- Closes the top of a vacuum chamber in which wafers are coated, and feeds three gases to a perforated disc over the wafer.
- Datum: the chamber's top face, on its axis.
- Chamber: aluminium, bore 190. An O-ring of 198 x 3.5 lies in its top face, with eight M6 threads on a circle of 220.
- The wafer lies 40 below the datum. The disc's underside should be 20 to 25 above it.
- Disc: 186 across, 3 thick, six M3 screws on 174. Its holes lie within 142, and gas must reach all of them.
- Gas inlet flange on top: 100 across, O-ring 66 x 2.5, four M5 screws on 86. Its ports, 4 in bore, are at the middle and 28 to each side.
- Full vacuum below, 150 °C, reactive vapours.
- 30 a year.

The lid is 6061-T6 like the chamber, so both grow alike and the fit holds at 150 °C. It is turned from a sawn disc, with seal face and spigot in one chucking, and left bare for the vacuum.

A rim of 236 covers the O-ring and the M6 screws. Below it a spigot of 189.5 goes 14 into the bore. That sets the 3 mm disc's underside at 17 below the datum, 23 over the wafer.

A recess of 160 x 6 in the spigot spreads the gas over all of the disc's holes. The three ports are 5, so a small offset doesn't narrow the flange's 4.

The rim is 14 thick. Even taken as a loose plate of 14 throughout, the lid sees 1.24 × 0.101 × (101 / 14)² = 6.5 MPa. The M5 threads are blind, 12 deep, and can't leak.

CAD program (CadQuery, mm):

```python
"""Chamber lid. Closes the chamber's top, and holds the plenum over the perforated disc, the showerhead."""

from math import cos, radians, sin, tan
import cadquery as cq

PITCH = {3: 0.5, 4: 0.7, 5: 0.8, 6: 1, 8: 1.25, 12: 1.75}
TAP_DRILL = {3: 2.5, 4: 3.3, 5: 4.2, 6: 5, 8: 6.8, 12: 10.2}
CLEAR = {3: 3.4, 4: 4.5, 5: 5.5, 6: 6.6}
LEAD_IN_ANGLE = 20
BORE_D = 190
CHAMBER_EDGE = 1
LID_D, LID_T, LID_SPIGOT, LID_PLAY = 236, 14, 14, 0.5
PLENUM_D = 160
PLENUM_H = 6
LID_PORT_D = 5
THREAD_L = {"lid": 14, "chamber": 17, "spool": 12, "heat shield": 9, "thermocouple": 12, "thermostat": 8, "inlet flange": 12,
            "showerhead": 7, "chuck": 5.5, "tray": 9.5, "gland plate": 7.5, "door": 9, "grip": 13, "saddle": 13, "dose body": 7,
            "air port": 5.5, "earth": 8, "heater": 9}  # blind threads, by what is screwed there
STICK_Y = (-84, -28, 28)  # y of three gas supplies; the last two set the lid's outer ports, and the first is piped to the middle one
MIDDLE = ((0, 0),)


def polar(radius, angle):
    return radius * cos(radians(angle)), radius * sin(radians(angle))


def circle(d, count, start=0):
    return [polar(d / 2, start + 360 * k / count) for k in range(count)]


LID_BOLTS, SHOWER_BOLTS = circle(220, 8, 22.5), circle(174, 6)
INLET_BOLTS = circle(86, 4, 45)
INLET_PORTS = [(0, y) for y in (STICK_Y[1], 0, STICK_Y[2])]


def rod(d, z0, z1, at=MIDDLE):
    return cq.Workplane("XY", origin=(0, 0, z0)).pushPoints(at).circle(d / 2).extrude(z1 - z0)


def tap(part, d, mouth, end, at=MIDDLE):
    """Blind threads, drilled two pitches deeper than they are tapped."""
    bottom = end + 2 * PITCH[d] * (1 if end > mouth else -1)
    return part.cut(rod(d, mouth, end, at)).cut(rod(TAP_DRILL[d], end, bottom, at))


spigot_r = (BORE_D - LID_PLAY) / 2
lead_in = CHAMBER_EDGE / tan(radians(LEAD_IN_ANGLE))
spigot = (
    cq.Workplane("XZ")
    .polyline([
        (0, -LID_SPIGOT),
        (spigot_r - CHAMBER_EDGE, -LID_SPIGOT),
        (spigot_r, lead_in - LID_SPIGOT),
        (spigot_r, 0),
        (0, 0),
    ])
    .close()
    .revolve(360, (0, 0, 0), (0, 1, 0))
)

part = (
    rod(LID_D, 0, LID_T)
    .faces("|Z").edges().chamfer(CHAMBER_EDGE)
    .union(spigot)
    .cut(rod(PLENUM_D, -LID_SPIGOT, PLENUM_H - LID_SPIGOT))
    .cut(rod(CLEAR[6], 0, LID_T, LID_BOLTS))
    .cut(rod(LID_PORT_D, -LID_SPIGOT, LID_T, INLET_PORTS))
)
part = tap(part, 5, LID_T, LID_T - THREAD_L["inlet flange"], INLET_BOLTS)
part = tap(part, 3, -LID_SPIGOT, THREAD_L["showerhead"] - LID_SPIGOT, SHOWER_BOLTS)

result = part
```
